- First gear of a toy's drive: it sits on the motor and turns a crown gear 3.5 times slower.
- Crown gear: 28 teeth, module 0.5, 20°. Its axis crosses the motor's at a right angle, 5 mm beyond the end of the motor's shaft. Its teeth stand 6.8 to 7.75 mm from its own axis, their flanks formed to suit this part. Its disc lies 2.7 mm beside the motor's axis.
- Motor shaft: 2 mm, knurled, standing 9.5 mm out of the motor. The first 1.6 mm are taken up by the motor's boss.
- 9,000 rpm; 0.8 mN m running, 2.3 mN m stalled.
- Should be quiet and run on a dab of grease.
- Assembly must not need a gauge to set its position.
- 100,000 a year.

28 teeth at 3.5:1 leave 8 for this gear. So few teeth would be cut thin at the root, so they are shifted outward by 0.3 module. The root is then 3.1 mm across, and the flat floors between the teeth leave 0.55 mm of plastic round the bore. The tips reach 5.15 mm across and clear the crown's disc by 0.15 mm.

Even stalled, a tooth carries only 2.3/2 = 1.2 N, so moulded acetal is strong enough, and it runs quietly with little grease.

The bore is blind. It is 1.95 mm wide for a press on the knurl, and a 0.8 mm cap closes its end. The worker pushes until the cap meets the shaft, and the position is set without a gauge.

The gear is 5.8 mm long and covers 4.2 to 10 mm from the crown's axis. The crown's teeth need less than 1 mm of that, and the rest is there for the cap and the grip on the shaft.

CAD program (build123d, mm):

```python
"""Motor pinion. The end of the motor's shaft lies on z = 0, and the motor toward +z; the crown's axis crosses at z = -5."""

import math
from build123d import *

SIDES = LEFT, RIGHT = 1, -1
MODULE, BACKLASH, SHIFT = 0.5, 0.06, 0.3
MOTOR_TEETH = 8
LAST_TEETH = 12
PRESSED_D = 1.95
CAP = 0.8  # closes the bore of what is pressed on, and stops it on the end of its shaft
MOTOR_GAP = 5


def pitch_r(teeth):
    return teeth * MODULE / 2


def polar(centre, distance, angle):
    return (centre[0] + distance * math.cos(math.radians(angle)), centre[1] + distance * math.sin(math.radians(angle)))


def turned(profile, at=(0, 0, 0), axis=(0, 0, 1), radius=0, start=None):
    """A profile of (radius, height) turned about an axis, starting toward start."""
    with BuildPart() as part:
        with BuildSketch(Plane.XZ) as sketch:
            Polygon(*profile, align=None)
            if radius:
                fillet(sketch.vertices().filter_by(lambda v: v.X > 0.01), radius)
        revolve(axis=Axis.Z)
    return Plane(at, x_dir=start or Vector(axis).cross(Vector(0.3, 0.5, 0.8)), z_dir=axis).location * part.part


def shift_of(teeth):
    return SHIFT if teeth <= LAST_TEETH else -SHIFT


def tip_r(teeth):
    return pitch_r(teeth) + MODULE * (shift_of(teeth) + (0.85 if teeth <= LAST_TEETH else 1))


def half_tooth(teeth, r):
    """Half the angle that an involute tooth spans at the radius r."""
    involute, pressure = lambda a: math.tan(a) - a, math.radians(20)
    thickness = MODULE * (math.pi / 2 + 2 * shift_of(teeth) * math.tan(pressure)) - BACKLASH
    return thickness / 2 / pitch_r(teeth) + involute(pressure) - involute(math.acos(min(pitch_r(teeth) * math.cos(pressure) / r, 1)))


def spur(teeth, z, height):
    root, tip = pitch_r(teeth) + MODULE * (shift_of(teeth) - 1.2), tip_r(teeth)
    low = max(root + 0.1, pitch_r(teeth) * math.cos(math.radians(20)))
    with BuildPart() as gear:
        with BuildSketch(Plane.XY.offset(z)):
            with BuildLine():
                for k in range(teeth):
                    at = lambda r, side, k=k: polar((0, 0), r, k * 360 / teeth + side * math.degrees(half_tooth(teeth, r)))
                    for side in SIDES:
                        ThreePointArc(*(at(r, side) for r in (low, (low + tip) / 2, tip)))
                    Line(at(tip, -1), at(tip, 1))
                    Polyline(at(low, 1), at(root, 1), at(root, -1, k + 1), at(low, -1, k + 1))
            make_face()
        extrude(amount=height)
    return gear.part


def socket(mouth, floor, d=PRESSED_D):
    """A blind bore with a lead-in, for a knurled shaft that is pressed in to its floor."""
    r, way = d / 2, math.copysign(1, floor - mouth)
    return turned([(0, mouth - way * 0.1), (r + 0.25, mouth - way * 0.1), (r, mouth + way * 0.2), (r, floor), (0, floor)])


teeth = MOTOR_TEETH
height = MOTOR_GAP

with BuildPart() as gear:
    add(spur(teeth, -CAP, CAP + height))
    add(socket(height, 0), mode=Mode.SUBTRACT)

result = gear.part
```
